Tyres are wanted for a 1.3 kg robot car that steers by skidding: its wheels are fixed, and every turn drags them sideways over classroom floors.
- The axle runs 32.5 mm above the floor.
- The rim's seat is 49.4 mm across, between flanges 52.4 across whose inner faces are 23.2 apart. A low rib beside each flange leaves a pocket 2.6 mm wide.
- Screw heads on the car's body come to 14.6 mm from the tyre's middle plane.
- Each tyre carries 3.2 N, and may be dragged sideways with as much again.
- No glue: staff change tyres by hand.
- Make 8,000 a year.

Sideways drag wants to roll the tyre off its rim, and glue is ruled out, so the beads must hold by stretch. I mould them at 47.4 mm bore, 4% under the seat, and 2.4 mm wide to drop into their pockets. To go on, they stretch about 11% over the flanges, which natural rubber does easily by hand.

The tyre is hollow, with a wall of 2.7 mm including the tread, so it gives a little over cables and knocks. It is pressed in a shut mould with a core inside, and the cured tyre is stretched off that core: 59.6 over 47.4 mm, or 26%.

Outside it is 65 mm across and 25.5 wide, which leaves 1.8 mm to the screw heads. Five grooves 1 mm deep and 32 cross cuts in each row divide the tread into six rows of blocks. The shallow cuts leave 1.7 mm of solid rubber beneath. Four mould segments draw back to free the pattern.

CAD program (build123d, mm):

```python
"""Tyre."""

from math import radians, tan
from build123d import *

WHEEL_D = 65
TYRE_W = 26
RIM_D = 52.4
SEAT_D = 49.4
SEAT_W = 23.2
BEAD_W = 2.4
LEAD_IN = 0.4
TYRE_WALL, SHOULDER_R = 2.7, 2
STRETCH = 2  # the beads are moulded 4% under their seats and grip them
TREAD_ROWS, ROW_PITCH, GROOVE_W, GROOVE_DEPTH = 6, 3.8, 0.9, 1
BLOCKS, SIPE_W, SIPE_DEPTH = 32, 1, 0.8
SIPE_ROWS = ((-0.4, 5), (0.4, 8), (0.4, -18), (-0.8, -18), (-0.4, 14), (0.7, 14))  # shift round the tyre and slant, row by row
PLAY = 0.1


def tyre_section():
    """Half of the hollow tyre's section, from the crown's middle to the bead."""
    crown, bead, seat, wide = WHEEL_D / 2, (SEAT_D - STRETCH) / 2, SEAT_W / 2, TYRE_W / 2
    lip = RIM_D / 2 + 2 * PLAY
    with BuildSketch() as half:
        with BuildLine():
            Polyline((crown, wide - SHOULDER_R - LEAD_IN), (crown, 0), (crown - TYRE_WALL, 0), (crown - TYRE_WALL, seat - BEAD_W))
            ThreePointArc((crown - TYRE_WALL, seat - BEAD_W), ((crown - TYRE_WALL + lip) / 2, wide - TYRE_WALL), (lip, seat - BEAD_W))
            Polyline((lip, seat - BEAD_W), (bead, seat - BEAD_W), (bead, seat), (lip, seat))
            shoulder = JernArc((crown, wide - SHOULDER_R - LEAD_IN), (0, 1), SHOULDER_R, 70)
            TangentArc(shoulder @ 1, (lip, seat), tangent=shoulder % 1)
        make_face()
    return half.sketch


crown = WHEEL_D / 2
with BuildPart() as tyre:
    with BuildSketch(Plane.XZ):
        add(tyre_section())
        mirror(about=Plane.XZ)
        with Locations((crown, 0)), GridLocations(0, ROW_PITCH, 1, TREAD_ROWS - 1):
            Rectangle(2 * GROOVE_DEPTH, GROOVE_W, mode=Mode.SUBTRACT)
    revolve(axis=Axis.Z)
    with BuildSketch(Plane.YZ.offset(crown - SIPE_DEPTH), mode=Mode.PRIVATE) as sipes:
        for row, (shift, slant) in enumerate(SIPE_ROWS):
            middle = (row - (TREAD_ROWS - 1) / 2) * ROW_PITCH
            low = -TYRE_W / 2 if row == 0 else middle - ROW_PITCH / 2 + PLAY
            high = TYRE_W / 2 if row == TREAD_ROWS - 1 else middle + ROW_PITCH / 2 - PLAY
            a, b = (shift + (z - middle) * tan(radians(slant)) for z in (low, high))
            Polygon((a - SIPE_W / 2, low), (a + SIPE_W / 2, low), (b + SIPE_W / 2, high), (b - SIPE_W / 2, high), align=None)
    pitch = extrude(sipes.sketch, amount=2 * SIPE_DEPTH, dir=(1, 0, 0), mode=Mode.PRIVATE)
    with PolarLocations(0, BLOCKS, start_angle=180 / BLOCKS):
        add(pitch, mode=Mode.SUBTRACT)

result = tyre.part
```
